Ten times a year we need the idle side of a robot's wrist fork, which steadies the wrist through a sealed ball bearing of 20 × 32 × 7 mm while the drive on the other side fixes the wrist's position along its axis. From the crossing of wrist axis and forearm centreline, the forearm's head has a flat 36 mm out, reaching from 53 to 99 mm back, with M6 threads right through its wall, over 13 mm long, at 67 and 84 mm, 16 mm to either side of the middle, and 6 mm dowels at 63 and 87 mm that stand out 8 mm; the bearing lies from 72 to 79 mm out, its inner ring pressed on the wrist, whose turning face ends 71 mm out. The bearing's radial load reaches 1 kN crosswise to the forearm, and the wrist works in rain.

The other side already locates the wrist, so this bearing must float or the two would fight. Its seat is 32.02 mm across and 7.5 mm deep. The outer ring slides in it and has 0.5 mm to spare at the bottom. A 27 mm relief lies behind the ring, and 2 mm of closed wall remain outside it, so the seat needs no cover.

The shape is a 10 mm plate, 70 mm wide, with a foot that reaches 36 mm in to the head's flat. Where plate meets foot, 1,000 N × 53 mm / 8,170 mm³ gives 6.5 MPa, so stiffness and room for the bearing set the thickness.

Foot and plate together are 46 mm deep. I sink the M6 heads 23 mm, which lets 35 mm screws go 12 mm into the head's threads and end short of its bore. Two dowel holes keep the seat in line. It is milled from one block of aluminium 6061-T6, with the seat bored.

The part in FreeCAD (millimetres):

```python
"""Far cheek."""

from math import sqrt

import FreeCAD as App
import Part
from FreeCAD import Vector

CLEAR = {3: 3.4, 4: 4.5, 5: 5.5, 6: 6.6, 8: 9, 10: 11}
CBORE = {3: 6, 4: 7.5, 5: 9.5, 6: 11, 8: 14}
EDGE = 0.5  # room behind the bearing's outer ring
TIGHT = 0.02  # the holes in which the dowels and the bearing's outer ring slide are that much wider
Z = Vector(0, 0, 1)


def both(half, middle=0):
    return middle - half, middle + half


def holes(points, out, d, depth):
    """Holes into the face whose outward normal is out."""
    return [Part.makeCylinder(d / 2, depth, Vector(*p), -out) for p in points]


def counterbored(points, out, m, sink, depth):
    return holes(points, out, CLEAR[m], depth) + holes(points, out, CBORE[m], sink)


def recess(point, out, d, depth):
    """A shallow round seat with a lead-in."""
    lead = 0.3
    return [
        Part.makeCylinder(d / 2, depth, point, -out),
        Part.makeCone(d / 2 + lead, d / 2, lead, point, -out),
    ]


HEAD_FLAT = 36
CHEEK_Y = (-99, -53)
CHEEK_R = 35
FAR_CHEEK_Z = (-82, -72)
CHEEK_SCREWS, CHEEK_SEAT = [(x, y) for x in both(16) for y in (-84, -67)], 59
CHEEK_DOWELS = [(0, y) for y in (-87, -63)]
WRIST_BEARING = (20, 32, 7, 23.8)


def cheek_outline(z, r=3):
    half, back = CHEEK_R, CHEEK_Y[0]
    k = r * (1 - 1 / sqrt(2))
    left, left_back = Vector(-half, 0, z), Vector(-half, back + r, z)
    back_left, back_right = Vector(-half + r, back, z), Vector(half - r, back, z)
    right_back, right = Vector(half, back + r, z), Vector(half, 0, z)
    edges = [
        Part.LineSegment(left, left_back).toShape(),
        Part.Arc(left_back, Vector(-half + k, back + k, z), back_left).toShape(),
        Part.LineSegment(back_left, back_right).toShape(),
        Part.Arc(back_right, Vector(half - k, back + k, z), right_back).toShape(),
        Part.LineSegment(right_back, right).toShape(),
        Part.Arc(right, Vector(0, half, z), left).toShape(),
    ]
    return Part.Face(Part.Wire(edges))


part = cheek_outline(FAR_CHEEK_Z[0]).extrude(Z * (-HEAD_FLAT - FAR_CHEEK_Z[0]))

# Only the back of the cheek reaches up to the head
part = part.cut(Part.makeBox(
    2 * CHEEK_R + 2, CHEEK_R - CHEEK_Y[1] + 1, -HEAD_FLAT - FAR_CHEEK_Z[1] + 1,
    Vector(-CHEEK_R - 1, CHEEK_Y[1], FAR_CHEEK_Z[1])))

cuts = recess(Z * FAR_CHEEK_Z[1], Z, WRIST_BEARING[1] + TIGHT, WRIST_BEARING[2] + EDGE)  # this bearing floats; the drive on the other side locates the wrist
cuts += holes([(0, 0, FAR_CHEEK_Z[1])], Z, WRIST_BEARING[1] - 5, WRIST_BEARING[2] + 1)
cuts += counterbored([(*p, FAR_CHEEK_Z[0]) for p in CHEEK_SCREWS], -Z, 6, -FAR_CHEEK_Z[0] - CHEEK_SEAT, -FAR_CHEEK_Z[0] - HEAD_FLAT)
cuts += holes([(*p, -HEAD_FLAT) for p in CHEEK_DOWELS], Z, 6 + TIGHT, 13)
for c in cuts:
    part = part.cut(c)

result = part.removeSplitter()
Part.show(result)
```
